Each arm of a cargo drone carries one landing leg, joined to it by this part. The arm is a carbon tube, 30 mm outside. The datum lies on its axis, and another fitting ends 16 mm inboard of it. The leg is a 25 x 23 mm carbon tube. Its axis passes 25 mm below the datum and 1 mm inboard, and leans outward 18 degrees from vertical. Its foot stands 257 mm below the arm's axis. In a hard landing the ground pushes up on the foot with 235 N. Both tubes must come off for repair without damage. Expect mud and rain, and 400 pieces a year.

Tubes that must come off again call for clamps, not glue. I mill the part from 6061; the leg's socket is cut with the block tilted by 18 degrees. It is then anodised, bores included, because bare aluminium corrodes against wet carbon and would seize on the tubes.

The ring round the arm is 32 mm long, so one end rests against the fitting inboard and cannot creep that way. It is split on one side and closed by two M4 screws.

The leg sits 38 mm deep in a 25.1 mm bore with walls of 2.45 mm. Landing bends the boss with 235 x sin 18° x 0.244 m = 18 N m, or 13 MPa on 1,350 mm³. The slit is turned to the side, on the neutral axis of that bending, and one M4 screw closes it. Fillets of 6 mm run the clamp lugs into the round walls.

The screws must not get an M4's usual 3 N m. That pulls with 3.75 kN, and over the 21 mm of slit boss it squeezes the leg's 1 mm wall with 3,750 / (21 x 1) = 180 MPa, which thin rolled carbon may not stand. All three are tightened to 1 N m, with thread lock, which leaves 60 MPa.

Only friction stops a sideways knock from turning the leg round the arm, so that needs a test with the screws at 1 N m. So does a pull on the leg: only friction keeps it from dropping out of its socket, and part of the screw's 1.25 kN is spent on closing the 0.1 mm of play, as the boss is slit over only 21 of its 36 mm.

CAD program (CadQuery, mm):

```python
"""Leg socket. Clamps the arm, and the leg in a splayed socket under it."""

import math

import cadquery as cq

CLEAR = {3: 3.4, 4: 4.5, 5: 5.5}
LEAD_IN = 0.5
CLAMP_BORE = 30.1
CLAMP_D = 35
CLAMP_TIP, CLAMP_LUG, CLAMP_SCREW, CLAMP_FILLET, SLIT, SPOT_D = 26, 14, 21, 6, 1.5, 8
CLAMP_SEAT = CLAMP_LUG / 2 - 0.5
SLIT_SAW = 50
LEG_RING = 32
LEG_SPLAY = 18
LEG_START = (-1, -25)                         # where the leg's axis leaves the ring's block
LEG_BOSS_D, LEG_BOSS, LEG_SOCKET, LEG_SEAT = 30, 36, 25.1, 2
LEG_LUG, LEG_LUG_TIP, LEG_SCREW_Y, LEG_SCREW_S, LEG_SAW_OFF = 13, 23, 18.5, 29, 33
LEG_RING_SCREWS = [(sx * 8, -CLAMP_SCREW) for sx in (-1, 1)]


def clamp_screw_hole(seat=CLAMP_SEAT):
    """From the slit's middle: spot face and clearance above, thread below. Its M4 gets 1 N m and thread lock: the usual 3 N m could crack the leg's tube."""
    return (
        cq.Workplane("XY").circle(CLEAR[4] / 2).extrude(seat)
        .union(cq.Workplane("XY").circle(2).extrude(-CLAMP_LUG))
        .union(cq.Workplane("XY", origin=(0, 0, seat)).circle(SPOT_D / 2).extrude(6))
    )


def bore(d, start, end):
    """A bore along x with a lead-in at both ends."""
    return (
        cq.Workplane("XY")
        .polyline([
            (start, 0), (start, d / 2 + LEAD_IN), (start + LEAD_IN, d / 2),
            (end - LEAD_IN, d / 2), (end, d / 2 + LEAD_IN), (end, 0),
        ])
        .close()
        .revolve(360, (0, 0), (1, 0))
    )


LEG_AXIS = cq.Location((LEG_START[0], 0, LEG_START[1]), (0, -LEG_SPLAY, 0))        # the leg runs down its -z


def leg_boss():
    r, w = LEG_BOSS_D / 2, LEG_LUG / 2
    root = math.sqrt(r**2 - w**2)
    return (
        cq.Workplane("XY")
        .moveTo(-w, root)
        .threePointArc((0, -r), (w, root))
        .lineTo(w, LEG_LUG_TIP)
        .lineTo(-w, LEG_LUG_TIP)
        .close()
        .extrude(-LEG_BOSS)
        .edges("|Z")
        .edges(cq.selectors.BoxSelector((-w - 1, root - 0.5, -LEG_BOSS), (w + 1, root + 0.5, 0)))
        .fillet(CLAMP_FILLET)
        .edges("|Z").edges(">Y").fillet(1)
    )


def leg_ring():
    """The clamp round the arm, run down into the block from which the leg's socket is cut."""
    r, w = CLAMP_D / 2, CLAMP_LUG / 2
    root = math.sqrt(r**2 - w**2)
    return (
        cq.Workplane("YZ")
        .moveTo(-r, -3 * LEG_BOSS)
        .lineTo(r, -3 * LEG_BOSS)
        .lineTo(r, 0)
        .threePointArc((0, r), (-root, w))
        .lineTo(-CLAMP_TIP, w)
        .lineTo(-CLAMP_TIP, -w)
        .lineTo(-r, -w)
        .close()
        .extrude(LEG_RING / 2, both=True)
        .edges("|X")
        .edges(cq.selectors.BoxSelector((-1, -r - 0.5, -w - 1), (1, -root + 0.5, w + 1)))
        .fillet(CLAMP_FILLET)
        .edges("|X").edges("<Y").fillet(1)
    )


below_ring = cq.Workplane("XY").rect(5 * LEG_BOSS, 5 * LEG_BOSS).extrude(-5 * LEG_BOSS)

part = (
    leg_ring()
    .cut(below_ring.val().moved(LEG_AXIS))
    .union(leg_boss().val().moved(LEG_AXIS))
    .cut(bore(CLAMP_BORE, -LEG_RING / 2, LEG_RING / 2))
    .cut(cq.Workplane("XY").box(2 * LEG_RING, CLAMP_LUG, SLIT).translate((0, -CLAMP_SCREW, 0)))
)
for x, y in LEG_RING_SCREWS:
    part = part.cut(clamp_screw_hole().translate((x, y, 0)))

leg_socket = (
    cq.Workplane("XZ")
    .polyline([
        (0, LEG_SEAT), (LEG_SOCKET / 2, LEG_SEAT), (LEG_SOCKET / 2, -LEG_BOSS + LEAD_IN),
        (LEG_SOCKET / 2 + LEAD_IN, -LEG_BOSS), (0, -LEG_BOSS),
    ])
    .close()
    .revolve(360, (0, 0), (0, 1))
)
leg_slit = (
    cq.Workplane("YZ", origin=(0, LEG_SAW_OFF, -LEG_SCREW_S))
    .circle(SLIT_SAW / 2)
    .extrude(SLIT / 2, both=True)
)
leg_screw = LEG_AXIS * cq.Location((0, LEG_SCREW_Y, -LEG_SCREW_S), (0, 90, 0))

result = (
    part
    .cut(leg_socket.val().moved(LEG_AXIS))
    .cut(leg_slit.val().moved(LEG_AXIS))
    .cut(clamp_screw_hole(LEG_LUG / 2 - 0.5).val().moved(leg_screw))
)
```
